Front half of a toddler robot's head and torso. Datum: x from the middle, y rearward from the seam, z from the floor (mm).

- Rear shell: ten 2.6 screws at x, z: ±34.5, 270.5; ±53, 221; ±31, 202; ±47, 146; ±47, 104.
- Circuit board: front face at y −14, ten screws at ±14, 107; ±44, 117; ±14.5, 145.9; 41, 151; 28, 173; −40, 164.5; −22, 191.
- Keys, pressed 1.5 along y: x −29, 0, 29 at z 138.3 and 117.2; also −31, 173.5 and 36, 160.3.
- Power slider: −33, 155.5.
- Display frame: z 150.7 to 195.
- Eyes: 15 across at ±20.3, 240, under a snap-on visor.
- Turning hubs, 13 across, axes in the seam: ears ±56.3, 243.6, rising 11°; shoulders ±52.2, 183, rising 24°.
- Fixed leg necks: 24 × 22 at ±28, 93.
- Fixed antenna: neck 9.6 across, upright in the seam at x 0, through the head's top at z 287.5; flange inside, 14.2 (x) × 12 (y).
- Loads: 90 N on a key, a limb, an ear or the antenna; 850 mm fall.
- 100,000 a year; side actions unwelcome.

Everything but the visor is laid in from behind, so the shell is an open dish that one straight pull can release. It is injection moulded in ABS with a 2 mm wall.

Ears and shoulders turn on axes in the seam. Their seats are therefore half-round notches in the rim, not holes that need slides. The legs' necks drop into a ribbed plate in the same way.

Each key runs in a collar with a 1.4 wall and 0.25 play a side. On the keys' axes the lower collars are about 9 to 14 mm long, which limits how far an off-centre press can tilt the keys. The collar's inner end stops the key's flange.

Ten bosses, 5.4 across, hold the board between and around the keys, because a child's 90 N goes through the key into that board. Ten more take the rear shell's screws. A lip 2 mm high locates the two shells along the seam.

The part in CadQuery (millimetres):

```python
"""Front shell."""

import math
import cadquery as cq

LEFT, RIGHT = 1, -1  # the robot's own, along x
WALL = 2
RIB = 1.4
DRAFT = 0.6
PLAY = 0.25  # a side, between pieces that move
LIP = 2
LIP_PLAY = 0.1
REACH = 45  # bosses and ribs are drawn this far, then trimmed inside the wall
SCREW_L = 8
PILOT = 2.1
BOSS = 5.4
WELL = 5.6
HEAD = [(0, 287.5), (21, 285.5), (36, 280.5), (45.5, 273), (51, 263), (56, 243.5), (59, 225), (57.5, 214), (50.5, 206.5), (36, 198.5), (19, 190.5), (0, 187)]
TORSO = [(0, 232), (13, 229), (24, 221), (33, 208), (38, 198), (47.5, 177), (53, 156), (56, 132), (58.5, 110), (55.5, 96.5), (47, 87.5), (33, 83), (0, 81.5)]
HEAD_CROWN, TORSO_CROWN = 240, 128
HEAD_DEPTH = (35, 0, 2.8, 2.9)
TORSO_DEPTH = (40, 0.11, 3, 2.3)
SHELL_SCREWS = [(34.5, 270.5, -6), (53, 221, LIP), (31, 202, -2), (47, 146, -4), (47, 104, -10)]  # x, z, and the y at which the bosses meet
VISOR = [(0, 256.5), (8, 258), (16, 261), (26.5, 263), (37, 260), (42.5, 251.5), (44.5, 237.5), (43, 228), (36.5, 223), (23, 222), (0, 222)]
VISOR_RECESS = 4
VISOR_TAB = cq.Location((44.3, 245.8, 0), (0, 0, 1), 9)  # on the visor's edge, x pointing outward
TAB_W = 6
TAB_LEDGE = -13
EYE_X = 20.3
EYE_Z = 240
EYE_D = 15
EYE_SEAT = -25
ANTENNA_NECK, ANTENNA_FLANGE = 9.6, 14.2
EAR, EAR_TILT = (56.3, 243.6), 11
EAR_STUB = 0.5
SEAT_WALL = 3.2  # the flat behind a shoulder ball, which takes a sideways pull on the arm
HUB_D, HUB_L = 13, SEAT_WALL + 0.55
WHEEL_R = 9.6
LUG_R, LUG_FLANK, STOP_RIB = 12.2, 0.8, (2.4, 2.1)  # the wheel's lug; how far below the axis it meets the stop ribs; their width and height
KEY_PITCH, OVAL_Z, SHAPE_Z = 29, 138.3, 117.2
LOW_SEAT, HIGH_SEAT = -26.5, -20
KEYS = {
    "Letters key": (-KEY_PITCH, OVAL_Z, LOW_SEAT),
    "Numbers key": (0, OVAL_Z, LOW_SEAT),
    "Music key": (KEY_PITCH, OVAL_Z, LOW_SEAT),
    "Triangle key": (-KEY_PITCH, SHAPE_Z, LOW_SEAT),
    "Square key": (0, SHAPE_Z, LOW_SEAT),
    "Circle key": (KEY_PITCH, SHAPE_Z, LOW_SEAT),
    "Round key": (-31, 173.5, HIGH_SEAT),
    "Quiz key": (36, 160.3, HIGH_SEAT),
}
OVAL, SQUARE, ROUND_KEYS = (21.6, 14.6), 16.8, {"Circle key": 17.4, "Round key": 15.8, "Quiz key": 13.4}
TRIANGLE = [(-11.5, -9), (11.5, -9), (0, 9.5)]
KEY_SPLINE = (1.4, 3.5)
SLIDER = (-33, 155.5)
SLIDER_SLOT = (13.4, 6.2)
SLIDER_SEAT = -20.4
DISPLAY_Z, DISPLAY_HALF, DISPLAY_CORNER = (150.7, 195), (23.6, 16.7), (10, 8)
BORDER_SEAT = -23
BOARD_T = 1.6
MAIN_Y = -14  # its front face
MAIN_SCREWS = [(-14, 107), (14, 107), (-44, 117), (44, 117), (-14.5, 145.9), (14.5, 145.9), (41, 151), (28, 173), (-40, 164.5), (-22, 191)]  # every key stands between screws: 90 N on one bends the board 0.25
ANTENNA_FORK = (0, 265, -6)
FORK_W, FORK_SLOT = 6, (1.4, 3.6)
SHOULDER = (52.2, 183)
SHOULDER_TILT = 24
BALL_R, BALL_FLAT = 20.5, 9.3
THIGH = [(45, 20, 36, 15.5, 2.2), (50, 16, 40, 19.4, 2.2), (56, 12, 44, 22.4, 2.2), (63, 8.3, 47.7, 24.2, 2.2), (71, 5, 51, 24.8, 2.2), (79, 3.6, 52.4, 24.4, 2.2), (87, 5.6, 50.4, 21.6, 2.2), (94, 10, 46, 17, 2.2)]
LEG_X = 28
HIP_Z = 93
HIP_NECK = 24
HIP_DEPTH = 11
HIP_LIP = 4
HIP_PLATE, HIP_RIB, HIP_GUSSETS = 2.4, 7, (-9, 0, 9)


def level(y):
    """The plane at that depth; its x and y are the product's x and z, and it faces the front."""
    return cq.Location(cq.Plane.named("XZ", (0, y, 0)))


def group(solids):
    """Several solids on one stack."""
    return cq.Workplane().newObject(solids)


def loop(points):
    return cq.Wire.assembleEdges([cq.Edge.makeSpline(points, periodic=True, parameters=list(range(len(points) + 1)))])


def contour(half, inset=0, count=48, first=5):
    """Even points round a symmetric outline, moved inward by inset."""
    curve = cq.Edge.makeSpline([cq.Vector(x, z, 0) for x, z in half] + [cq.Vector(-x, z, 0) for x, z in half[-2:0:-1]], periodic=True)
    places = [(first + k) % count / count for k in range(count)]
    return [curve.positionAt(t) + curve.tangentAt(t).cross(cq.Vector(0, 0, 1)) * inset for t in places]


def pillow(half, crown, depth, lean, face, edge, inset, past):
    """Half of a cushion shape: its outline shrinks toward the crown as it rises from the seam, or from past it."""
    rim = contour(half, inset)
    heights = (0, 0.15, 0.3, 0.45, 0.6, 0.72, 0.82, 0.9, 0.95, 0.98, 0.995, 0.9995)
    across, high = 50, 35
    profile = cq.Edge.makeSpline([cq.Vector(across * (1 - 0.02 * h) * (1 - h**edge) ** (1 / face), high * h, 0) for h in heights] + [cq.Vector(1.5, high, 0)])
    sections = []
    for k in range(18):
        at = profile.positionAt(k / 17)
        s, h = at.x / across, at.y / high
        sections.append(loop([cq.Vector(p.x * s, past - h * (depth - inset + past - lean * (p.y - crown) * s), crown + (p.y - crown) * s) for p in rim]))
    return cq.Solid.makeLoft(sections)


def row_at(rows, z):
    """The sizes at height z, on a smooth curve through the rows."""
    k = max([0] + [i for i in range(len(rows) - 1) if rows[i][0] <= z])
    a, b, before, after = rows[k], rows[k + 1], rows[max(k - 1, 0)], rows[min(k + 2, len(rows) - 1)]
    h = b[0] - a[0]
    t = (z - a[0]) / h
    return [
        (1 + 2 * t) * (1 - t) ** 2 * a[i] + t * t * (3 - 2 * t) * b[i]
        + h * t * (1 - t) * ((1 - t) * (b[i] - before[i]) / (b[0] - before[0]) - t * (after[i] - a[i]) / (after[0] - a[0]))
        for i in range(1, 5)
    ]


def sleeve(rows, inset=0):
    """A limb lofted along z. An inset limb runs a little past both ends."""
    low, high, sections = rows[0][0] - abs(inset) / 4, rows[-1][0] + abs(inset) / 4, []
    for k in range(15):
        z = low + (high - low) * (k / 14 + (1 - math.cos(k * math.pi / 14)) / 2) / 2
        here, below, above = row_at(rows, z), row_at(rows, max(z - 2, low)), row_at(rows, min(z + 2, high))
        run = min(z + 2, high) - max(z - 2, low)
        x0, x1, depth = (here[i] + way * inset * math.hypot(1, (above[i] - below[i]) / run) for i, way in enumerate((1, -1, -1)))
        full, points = here[3], []
        for j in range(30):
            c, s = math.cos(math.radians(12 * j + 138)), math.sin(math.radians(12 * j + 138))
            near, far = 0, 2
            for _ in range(40):
                r = (near + far) / 2
                near, far = (r, far) if abs(r * c) ** min(full, 2.4) + abs(r * s) ** full < 1 else (near, r)
            points.append(cq.Vector((x0 + x1) / 2 + (x1 - x0) / 2 * r * c, depth * r * s, z))
        sections.append(loop(points))
    return cq.Solid.makeLoft(sections)


def axis_frame(at, tilt, side):
    """z along an axis that rises outward from (x, z) in the seam, x downward; the right side is the left turned round."""
    return cq.Location((0, 0, 0), (0, 0, 1), 90 - 90 * side) * cq.Location((at[0], 0, at[1]), (0, 1, 0), 90 - tilt)


def shoulder_frame(side):
    return axis_frame(SHOULDER, SHOULDER_TILT, side)


def ear_frame(side):
    return axis_frame(EAR, EAR_TILT, side)


def wheel_frames():
    """The four click wheels, z pointing into the body."""
    return [shoulder_frame(s) * cq.Location((0, 0, -BALL_FLAT), (1, 0, 0), 180) for s in (LEFT, RIGHT)] + [ear_frame(s) * cq.Location((0, 0, -EAR_STUB), (1, 0, 0), 180) for s in (LEFT, RIGHT)]


def side_flat(frame, at, width):
    """What lies outside a flat on the side of the body, with draft toward front and back."""
    rise = REACH * math.tan(math.radians(DRAFT))
    corners = [(0, at), (REACH, at - rise), (REACH, at + 20), (-REACH, at + 20), (-REACH, at - rise)]
    return cq.Workplane("YZ", origin=(-width / 2, 0, 0)).polyline(corners).close().extrude(width).val().moved(frame)


def shoulder_flats(inset):
    """The flats for the shoulder balls."""
    return [side_flat(shoulder_frame(s), -BALL_FLAT - PLAY - inset, 90) for s in (LEFT, RIGHT)]


def head(inset=0, past=0):
    return pillow(HEAD, HEAD_CROWN, *HEAD_DEPTH, inset, past)


def torso(inset=0, past=0):
    return pillow(TORSO, TORSO_CROWN, *TORSO_DEPTH, inset, past)


def hull(inset=0):
    """Head and torso as one, with the flats for the shoulder balls."""
    past = inset / 2 + LIP
    return head(inset, past).fuse(torso(inset, past).cut(*shoulder_flats(inset))).clean()


def within():
    """The room that bosses and ribs may take: to the middle of the wall, and past the seam."""
    return hull(WALL / 2).fuse(cq.Solid.makeBox(200, 200 + WALL / 2, 320, cq.Vector(-100, 0, 0))).clean()


def wall_at(inner, x, z):
    """The y of the shell's inner face."""
    line = cq.Edge.makeLine(cq.Vector(x, -REACH, z), cq.Vector(x, REACH, z))
    return min(v.Y for v in line.intersect(inner).Vertices())


def seam_plug(inset, y0, y1):
    """The body's outline at the seam, less inset, from y0 to y1."""
    parts = [cq.Solid.extrudeLinear(loop(contour(half, inset)).moved(level(y0)), [], cq.Vector(0, y1 - y0, 0)) for half in (HEAD, TORSO)]
    return parts[0].fuse(parts[1].cut(*shoulder_flats(inset))).clean()


def drafted(rim, y0, y1, grow=0, draft=DRAFT):
    """The outline, grown by grow, at y0, widening by the draft as it runs to y1."""
    more = abs(y1 - y0) * math.tan(math.radians(draft))
    return cq.Solid.makeLoft([(rim.offset2D(g)[0] if g else rim).moved(level(y)) for y, g in ((y0, grow), (y1, grow + more))], True)


def pin(x, z, d, y0, y1, draft):
    """A round plug along y, d across at y0, widening by the draft."""
    length = abs(y1 - y0)
    return cq.Solid.makeCone(d / 2, d / 2 + length * math.tan(math.radians(draft)), length, cq.Vector(x, y0, z), cq.Vector(0, y1 - y0, 0))


def pilot(x, z, mouth, floor):
    """A pilot hole with its lead-in."""
    return [pin(x, z, PILOT + 0.06, mouth + 1, floor, -DRAFT), pin(x, z, PILOT - 0.2, mouth - 0.6, mouth + 0.1, 35)]


def both(places):
    return [(s * x, *rest) for x, *rest in places for s in (LEFT, RIGHT)]


def visor_plug(inset, y0, y1):
    """The visor's outline from y0 to y1, with draft."""
    more = abs(y1 - y0) * math.tan(math.radians(DRAFT))
    return cq.Solid.makeLoft([loop(contour(VISOR, i, 64, 29)).moved(level(y)) for y, i in ((y0, inset), (y1, inset - more))], True)


def patch(x, z, w, h, r=0):
    """A rectangle round (x, z), its corners rounded by r."""
    outline = cq.Face.makePlane(h, w)
    if r:
        outline = outline.fillet2D(r, outline.Vertices())
    return outline.outerWire().moved(cq.Location((x, z, 0)))


def disc(d):
    """A circle in two halves."""
    return cq.Wire.assembleEdges([cq.Edge.makeCircle(d / 2, angle1=a, angle2=a + 180) for a in (0, 180)])


def key_outline(name):
    if name == "Triangle key":
        outline = cq.Wire.makePolygon([cq.Vector(x, z, 0) for x, z in TRIANGLE], close=True)
        return outline.fillet2D(2.3, outline.Vertices())
    if name == "Square key":
        return patch(0, 0, SQUARE, SQUARE, 2.3)
    if KEYS[name][1] == OVAL_Z:
        return cq.Workplane().slot2D(*OVAL).val()
    return disc(ROUND_KEYS[name])


def display_outline():
    (low, high), (wide, narrow) = DISPLAY_Z, DISPLAY_HALF
    outline = cq.Wire.makePolygon([cq.Vector(x, z, 0) for x, z in ((-wide, low), (wide, low), (narrow, high), (-narrow, high))], close=True)
    for z, r in zip(DISPLAY_Z, DISPLAY_CORNER):
        outline = outline.fillet2D(r, [v for v in outline.Vertices() if abs(v.Y - z) < 1])
    return outline


def stop_rib(side):
    """On the inside of a shoulder's flat, in front of the click wheel."""
    (wide, high), rims = STOP_RIB, []
    for y in (WHEEL_R + 0.4, REACH):
        more = (y - LUG_R) * math.tan(math.radians(DRAFT))
        x0, x1, z0, z1 = LUG_FLANK + 0.03 - more, LUG_FLANK + wide + more, -BALL_FLAT - PLAY - SEAT_WALL - high - more, -BALL_FLAT - PLAY - WALL
        rims.append(cq.Wire.makePolygon([cq.Vector(x, -side * y, z) for x, z in ((x0, z0), (x1, z0), (x1, z1), (x0, z1))], close=True))
    return cq.Solid.makeLoft(rims, True).moved(shoulder_frame(side))


def seam_fittings():
    """What the shell has at the seam: the ribbed hip plate, the flats behind ears and shoulders, the shoulders' stops, and two ribs beside the antenna's flange."""
    seam, plate = LIP - LIP_PLAY, HIP_Z + PLAY + HIP_PLATE / 2
    necks = [drafted(patch(s * LEG_X, HIP_Z, HIP_NECK + 2 * LIP_PLAY, 20), -HIP_DEPTH - LIP_PLAY, LIP + 1) for s in (LEFT, RIGHT)]
    fittings = [drafted(patch(0, plate, 130, HIP_PLATE), seam, -REACH).cut(*necks)]
    fittings.append(drafted(patch(0, plate - 8, RIB, 16), seam - 0.2, -REACH))  # ties the plate to the crotch
    half = cq.Solid.makeBox(200, REACH, 320, cq.Vector(-100, LIP - REACH, 0))
    ribs = [(way * (HIP_NECK / 2 + HIP_LIP + 0.5 + RIB / 2), seam - 0.2) for way in (-1, 1)] + [(x, -HIP_DEPTH - HIP_LIP - 0.4) for x in HIP_GUSSETS]
    for s in (LEFT, RIGHT):
        fittings += [drafted(patch(s * (LEG_X + x), plate + (HIP_RIB + HIP_PLATE / 2) / 2, RIB, HIP_RIB + HIP_PLATE / 2), y, -REACH) for x, y in ribs]
        fittings.append(side_flat(ear_frame(s), -EAR_STUB - HUB_L + 0.3, 2 * WHEEL_R + 8).intersect(half))
        fittings += [side_flat(shoulder_frame(s), -BALL_FLAT - PLAY - SEAT_WALL, 2 * BALL_R - 2).intersect(half), stop_rib(s)]
        fittings.append(drafted(patch(s * (ANTENNA_FLANGE / 2 + 1.3), HEAD[0][1] - WALL, RIB + 0.2, 6), seam, -REACH))
    return fittings


def fork():
    """A slotted post, in which the antenna's lead is laid."""
    x, z, tip = ANTENNA_FORK  # a drop of hot-melt glue holds the lead, and isn't drawn
    return drafted(patch(x, z, FORK_W, RIB), tip, -REACH).cut(drafted(patch(x, z, FORK_SLOT[0], 4), tip - FORK_SLOT[1], tip + 1))


def seam_openings(past=3):
    """Seats of ears, shoulders and antenna, and the sockets of the thighs. They run straight through the lip."""
    seats = [(wheel * cq.Location((0, 0, -past)), HUB_D / 2 + 0.2, past + HUB_L + 2) for wheel in wheel_frames()]
    seats.append((cq.Location((0, 0, HEAD[0][1] - 4)), ANTENNA_NECK / 2 + 0.15, past + 3))
    socket = sleeve(THIGH, -PLAY).intersect(cq.Solid.makeBox(200, 200, HIP_Z - 0.5, cq.Vector(-100, -100, 0)))
    openings = [socket.mirror("YZ"), socket]
    for frame, r, length in seats:
        seat = cq.Solid.makeCylinder(r, length).rotate(cq.Vector(0, 0, 0), cq.Vector(0, 0, 1), 20)
        rearward = cq.Plane(frame).yDir.y > 0
        slot = cq.Solid.makeBox(2 * r + 0.1, r + 1, length, cq.Vector(-r - 0.05, 0 if rearward else -r - 1, 0))
        openings.append(seat.fuse(slot).clean().moved(frame))
    return openings


def visor_tabs(outline):
    """The outline at the left and at the right tab."""
    return [outline.moved(VISOR_TAB), outline.moved(VISOR_TAB).mirror("YZ")]


def key_bores():
    """Openings of keys, eyes, slider and display: outline, y of its seat and its play."""
    return (
        [(key_outline(name).moved(cq.Location((x, z, 0))), seat, PLAY) for name, (x, z, seat) in KEYS.items()]
        + [(disc(EYE_D).moved(cq.Location((s * EYE_X, EYE_Z, 0))), EYE_SEAT, LIP_PLAY) for s in (LEFT, RIGHT)]
        + [(patch(*SLIDER, *SLIDER_SLOT, 2.8), SLIDER_SEAT, 0), (display_outline(), BORDER_SEAT, LIP_PLAY)]
    )


def visor_pocket():
    return visor_plug(0, -12, -REACH).cut(head(VISOR_RECESS))


def key_slots():
    """A slot for the spline that keeps a round key from turning."""
    slots = []
    for name, d in ROUND_KEYS.items():
        x, z, seat = KEYS[name]
        slots.append(drafted(patch(x, z - d / 2 - 0.7, KEY_SPLINE[0] + 0.4, 3), seat - KEY_SPLINE[1] - 0.3, seat + 1))
    return slots


bosses = both(SHELL_SCREWS) + [(x, z, MAIN_Y) for x, z in MAIN_SCREWS]
bores = key_bores()
inner = hull(WALL)

fittings = (
    cq.Workplane()
    .union(group(seam_fittings()))
    .cut(group([pin(x, z, WELL + 2 * RIB + 0.6, y - 0.3, 2 * LIP, DRAFT) for x, z, y in both(SHELL_SCREWS[-1:])]))  # the lowest screw wells pass over the hip ribs
    .union(group([pin(x, z, BOSS, y, -REACH, DRAFT) for x, z, y in bosses]))
    .union(group([drafted(outline, seat, -REACH, play + RIB) for outline, seat, play in bores]))  # collars
    .union(group([fork()]))
    .union(group([drafted(patch(x, z + BOSS / 2, BOSS - 2, 2), BORDER_SEAT - 0.5, -REACH) for x, z in MAIN_SCREWS if 0 < DISPLAY_Z[0] - z < BOSS and abs(x) < DISPLAY_HALF[0]]))  # webs to the display's collar
    .union(group([drafted(ledge, TAB_LEDGE, -REACH) for ledge in visor_tabs(patch(-0.9, 0, 7.4, TAB_W + 4, 1))]))
    .union(group([visor_plug(-WALL + 0.3, -10, -REACH).cut(head(VISOR_RECESS + WALL))]))  # floor and rim of the visor's recess
    .intersect(group([within()]))
)

shell = (
    group([hull()])
    .cut(group([inner]))
    .union(fittings)
    .cut(group([cq.Solid.makeBox(200, 5, 320, cq.Vector(-100, 0, 0)).cut(seam_plug(WALL / 2 + LIP_PLAY / 2, -1, 6))]))  # lip
    .cut(group(seam_openings()))
    .cut(group([visor_pocket()]))
    .cut(group([drafted(slot, TAB_LEDGE + 1, -REACH) for slot in visor_tabs(patch(-1.4, 0, 2.8, TAB_W + 0.5))]))
    .cut(group([drafted(outline, seat + 4, -REACH, play + 0.04, -DRAFT) for outline, seat, play in bores]))
    .cut(group(key_slots()))
    .cut(group([hole for x, z, y in bosses for hole in pilot(x, z, y, min(wall_at(inner, x, z), y - SCREW_L + BOARD_T - 0.5))]))
)

result = shell
```
